The case of a gas meter, 3,000 a year, encloses the pipe and takes the fitter's 50 Nm while he holds it; it may be 50 mm wide and 90 mm deep. From the pipe's axis and mid-length, with the gas flowing towards +x, the pipe is a 32 mm hexagon, 87 mm long, with its corners sideways and its rear flat at z −16, taking M4 countersunk screws at x −24 and 20, y ±6, and end caps at x ±44 take M3 screws at y ±15, z −13.5 and 36. The front is at z 56: a 55.2 × 30.7 lens with a 1.1 mm rim on 0.2 mm tape lies flush at x −11.1, a Ø12.4 key and two 6.2 mm square ones stand at x 30.4, y 0 and ±12.4, on a 38.5 mm wide, 1.5 mm thick mat with its underside at z 52.5, and a 38.5 × 1.6 board slides in with its top at z 47.4.

Nearly everything inside slides in along the pipe, so one constant section can do the work. I extrude it in 6063-T6, saw it to 88 mm and mill the openings.

The torque sets the back. At the outer screws it sees 50 Nm × 14.5 / 41 = 17.7 Nm, and between the Ø9 countersinks 70 mm of length remains. At 4 mm thick that gives 95 MPa, against a yield of about 170 MPa. The other walls are 2 mm. Jaws fit round the hexagon's side corners with 0.15 mm play and back up the screws.

The section also brings 1.9 mm slots for the board, ribs that leave a 1.5 mm groove for the key mat, and four open screw channels, tapped 9 mm deep at each end.

The lens lies in a rebate 1.3 mm deep with a ledge 1.25 mm wide. Key openings have 0.15 mm clearance all round. An arrow engraved in the back shows the way of the gas.

The model, in CadQuery:

```python
"""Housing."""

import math

import cadquery as cq

M3, M4 = 3, 4
PITCH, CLEAR, SINK = {M3: 0.5, M4: 0.7}, {M3: 3.4, M4: 4.5}, {M3: 6.8, M4: 9}
LENGTH, WIDTH, WALL, CHAMFER = 88, 43, 2, 1.8
FACE_Z, BACK_Z = 56, -20  # the pipe's depth in the housing
DEPTH, MID_Z = FACE_Z - BACK_Z, (FACE_Z + BACK_Z) / 2
RIB, RIB_R, SLOT, MAT_RIB = 1.5, 0.4, 1.9, 2.5  # slots for the main board and the keypad
JAW_H, JAW_GAP, JAW_PLAY = 12, 33, 0.15  # jaws round the corners of the body's hexagon
ARROW_L, ARROW_BARB, ARROW_W, ARROW_DEPTH = 20, 4, 1.5, 0.2  # the way of the gas, engraved in the back
ARROW_TIP = (ARROW_L / 2, 0)
ARROW_ENDS = [(-ARROW_L / 2, 0), *[(ARROW_L / 2 - ARROW_BARB, side * ARROW_BARB) for side in (-1, 1)]]
CHANNEL_R, CHANNEL_MOUTH, CHANNEL_TAP = 3, 1.3, 9  # open screw channels
CHANNEL_Y, CHANNEL_Z = 15, (-13.5, 36)
CHANNELS = [(side * CHANNEL_Y, z) for side in (-1, 1) for z in CHANNEL_Z]
WINDOW_X, WINDOW_L, WINDOW_W, WINDOW_R = -11.1, 55.5, 31, 0.8
LEDGE = 1.25
LENS_RIM = 1.1
TAPE_T = 0.2
VIEW_L, VIEW_W, REBATE = WINDOW_L - 2 * LEDGE, WINDOW_W - 2 * LEDGE, LENS_RIM + TAPE_T
KEY_X, KEY_PITCH, KEY_D, KEY_SIDE, KEY_R, KEY_PLAY = 30.4, 12.4, 12.4, 6.2, 0.9, 0.3
MAT_T = 1.5
PLUNGER_H = 0.8
MAT_Z = FACE_Z - WALL - MAT_T
SWITCH_H = 4.3
BOARD_T = 1.6
BOARD_Z = MAT_Z - PLUNGER_H - SWITCH_H  # the side that carries switches and display
HEX = 32
BACK_SCREWS = [(x, side * 6) for x in (-24, 20) for side in (-1, 1)]


def profile():
    """The plane of the housing's section, at its left end."""
    return cq.Workplane("YZ", origin=(-LENGTH / 2, 0, 0))


def bars(points, width, height):
    """Bars with rounded edges along the whole housing."""
    return profile().pushPoints(points).rect(width, height).extrude(LENGTH).edges("|X").fillet(RIB_R)


def screw_channels():
    """The two screw channels on the +Y side, the lower one standing on the back wall."""
    low, high = CHANNEL_Z
    return (
        profile()
        .moveTo(WIDTH / 2, low - CHANNEL_R)
        .lineTo(CHANNEL_Y - CHANNEL_R, low - CHANNEL_R)
        .lineTo(CHANNEL_Y - CHANNEL_R, low)
        .tangentArcPoint((CHANNEL_Y, low + CHANNEL_R), relative=False)
        .lineTo(WIDTH / 2, low + CHANNEL_R)
        .close()
        .moveTo(WIDTH / 2, high - CHANNEL_R)
        .lineTo(CHANNEL_Y, high - CHANNEL_R)
        .threePointArc((CHANNEL_Y - CHANNEL_R, high), (CHANNEL_Y, high + CHANNEL_R))
        .lineTo(WIDTH / 2, high + CHANNEL_R)
        .close()
        .extrude(LENGTH)
    )


def housing_section():
    inner = WIDTH / 2 - WALL
    jaw_y = (WIDTH + JAW_GAP) / 4
    hexagon = profile().polygon(6, (HEX + 2 * JAW_PLAY) / math.cos(math.pi / 6)).extrude(LENGTH)
    jaws = bars([(-jaw_y, 0), (jaw_y, 0)], (WIDTH - JAW_GAP) / 2, JAW_H).cut(hexagon)

    # the thick back wall is the body's bed
    cavity = bars([(0, (FACE_Z - WALL - HEX / 2) / 2)], 2 * inner, FACE_Z - WALL + HEX / 2)

    slot_z = BOARD_Z - BOARD_T + SLOT / 2
    board_ribs = bars(
        [(y, slot_z + side * (SLOT + RIB) / 2) for y in (-inner, inner) for side in (-1, 1)], 2 * RIB, RIB
    )
    mat_y = inner - (MAT_RIB - RIB) / 2
    mat_ribs = bars([(y, MAT_Z - RIB / 2) for y in (-mat_y, mat_y)], MAT_RIB + RIB, RIB)

    channels = screw_channels()
    bores = profile().pushPoints(CHANNELS).circle((M3 - PITCH[M3]) / 2).extrude(LENGTH)
    mouth_y = CHANNEL_Y - CHANNEL_R
    mouths = (
        profile()
        .pushPoints([(side * mouth_y, z) for side in (-1, 1) for z in CHANNEL_Z])
        .rect(2 * CHANNEL_R, CHANNEL_MOUTH)
        .extrude(LENGTH)
    )

    return (
        profile()
        .center(0, MID_Z)
        .rect(WIDTH, DEPTH)
        .extrude(LENGTH)
        .edges("|X")
        .chamfer(CHAMFER)
        .cut(cavity)
        .union(jaws)
        .union(board_ribs)
        .union(mat_ribs)
        .union(channels)
        .union(channels.mirror("XZ"))
        .cut(bores)
        .cut(mouths)
    )


housing = housing_section()

# window and keys
rebate = (
    cq.Workplane("XY", origin=(WINDOW_X, 0, FACE_Z))
    .rect(WINDOW_L, WINDOW_W)
    .extrude(-REBATE)
    .edges("|Z")
    .fillet(WINDOW_R)
)
view = (
    cq.Workplane("XY", origin=(WINDOW_X, 0, FACE_Z))
    .rect(VIEW_L, VIEW_W)
    .extrude(-WALL)
    .edges("|Z")
    .fillet(WINDOW_R)
)
round_key = cq.Workplane("XY", origin=(KEY_X, 0, FACE_Z)).circle((KEY_D + KEY_PLAY) / 2).extrude(-WALL)
square_keys = (
    cq.Workplane("XY", origin=(KEY_X, 0, FACE_Z))
    .pushPoints([(0, -KEY_PITCH), (0, KEY_PITCH)])
    .rect(KEY_SIDE + KEY_PLAY, KEY_SIDE + KEY_PLAY)
    .extrude(-WALL)
    .edges("|Z")
    .fillet(KEY_R + KEY_PLAY / 2)
)
housing = housing.cut(rebate).cut(view).cut(round_key).cut(square_keys)

# screw threads at both ends
for end in (-1, 1):
    threads = (
        cq.Workplane("YZ", origin=(end * LENGTH / 2, 0, 0))
        .pushPoints(CHANNELS)
        .circle(M3 / 2)
        .extrude(-end * CHANNEL_TAP)
    )
    housing = housing.cut(threads)

# screws and arrow in the back
back = cq.Workplane(cq.Plane(origin=(0, 0, BACK_Z), xDir=(1, 0, 0), normal=(0, 0, -1)))
housing = (
    housing.copyWorkplane(back)
    .pushPoints(BACK_SCREWS)
    .cskHole(CLEAR[M4], SINK[M4], 90, depth=3 * WALL)
)
for x, y in ARROW_ENDS:
    dx, dy = ARROW_TIP[0] - x, ARROW_TIP[1] - y
    stroke = (
        cq.Workplane("XY", origin=(x + dx / 2, y + dy / 2, BACK_Z))
        .slot2D(math.hypot(dx, dy) + ARROW_W, ARROW_W, math.degrees(math.atan2(dy, dx)))
        .extrude(ARROW_DEPTH)
    )
    housing = housing.cut(stroke)

result = housing
```
